This piece supports the finger guard on a 40 mm fan. Two identical pieces, one turned half round, hold two concentric wire rings and fix them to the fan's screws: 400,000 a year.

From the fan's centre, each piece picks up the two screws at (16, 16) and (16, −16) mm. The screws are 4 mm, with 7 mm heads that clamp it. The rings are of 1.2 mm wire, with centreline radii of 15.2 and 8.2 mm. They lie in the layer just behind this piece and are resistance-welded to it where they cross. The two pieces lie in one plane and must not touch at the centre. Block as little air as possible. The only load is a finger's push; the air is warm and dry. The finished guard is plated as one.

Wire blocks little air and welds well to the rings, so the leg is one length of 1.2 mm mild steel wire, bent to a V with an eye at each end. The V opens at about 91°, which takes its arms from near the centre out to the two screws.

Its apex has a 4 mm centreline radius and stays 2.0 mm from the fan's centre. The opposite leg therefore clears it by 2.8 mm. Both rings cross the arms on their straight stretches, where the weld electrodes find a plain wire.

Each eye is bent through 280° at 2.7 mm radius. That leaves a 4.2 mm bore for the screw, and the 7 mm head covers the wire all round. A reverse bend of 1.8 mm radius centres the eye on the arm's line; its inside radius is one wire diameter. Nickel plating follows welding.

The part in CadQuery (millimetres):

```python
"""Guard leg."""

from math import acos, atan2, cos, degrees, hypot, radians, sin, sqrt
import cadquery as cq

FAN_PITCH = 32
WIRE = 1.2
EYE_R = 2.7
NECK_R = 1.8
APEX_R = 4
APEX_U = 0.4
EYE_TURN = 280


def leg_sizes():
    """Slope of the guard leg's straights, their length, and the turn into each eye."""
    reach = FAN_PITCH / 2
    slope = degrees(atan2(reach, reach - APEX_U))
    straight = hypot(reach, reach - APEX_U) - APEX_R * (reach - APEX_U) / reach - sqrt(EYE_R * (EYE_R + 2 * NECK_R))
    return slope, straight, degrees(acos(NECK_R / (EYE_R + NECK_R)))


def polar(start, distance, angle):
    """The point at a distance and an angle from another."""
    return start[0] + distance * cos(radians(angle)), start[1] + distance * sin(radians(angle))


def leg_path():
    """Half of a guard leg, from the apex of its V to the end of its eye."""
    slope, straight, neck = leg_sizes()
    apex = (APEX_U + APEX_R * (hypot(1, 1 - 2 * APEX_U / FAN_PITCH) - 1), 0)
    apex_center = (apex[0] + APEX_R, 0)
    line_start = polar(apex_center, APEX_R, slope + 90)
    line_end = polar(line_start, straight, slope)
    neck_center = polar(line_end, NECK_R, slope - 90)
    eye_center = polar(neck_center, NECK_R + EYE_R, slope + 90 - neck)
    eye_start = slope - 90 - neck
    return (
        cq.Workplane("XY")
        .moveTo(*apex)
        .threePointArc(polar(apex_center, APEX_R, 135 + slope / 2), line_start)
        .lineTo(*line_end)
        .threePointArc(
            polar(neck_center, NECK_R, slope + 90 - neck / 2),
            polar(neck_center, NECK_R, slope + 90 - neck),
        )
        .threePointArc(
            polar(eye_center, EYE_R, eye_start + EYE_TURN / 2),
            polar(eye_center, EYE_R, eye_start + EYE_TURN),
        )
        .wire()
    )


path = leg_path()
start = path.val().startPoint()

result = (
    cq.Workplane(cq.Plane(origin=start.toTuple(), xDir=(1, 0, 0), normal=(0, 1, 0)))
    .circle(WIRE / 2)
    .sweep(path, transition="transformed")
    .mirror("XZ", union=True)
)
```
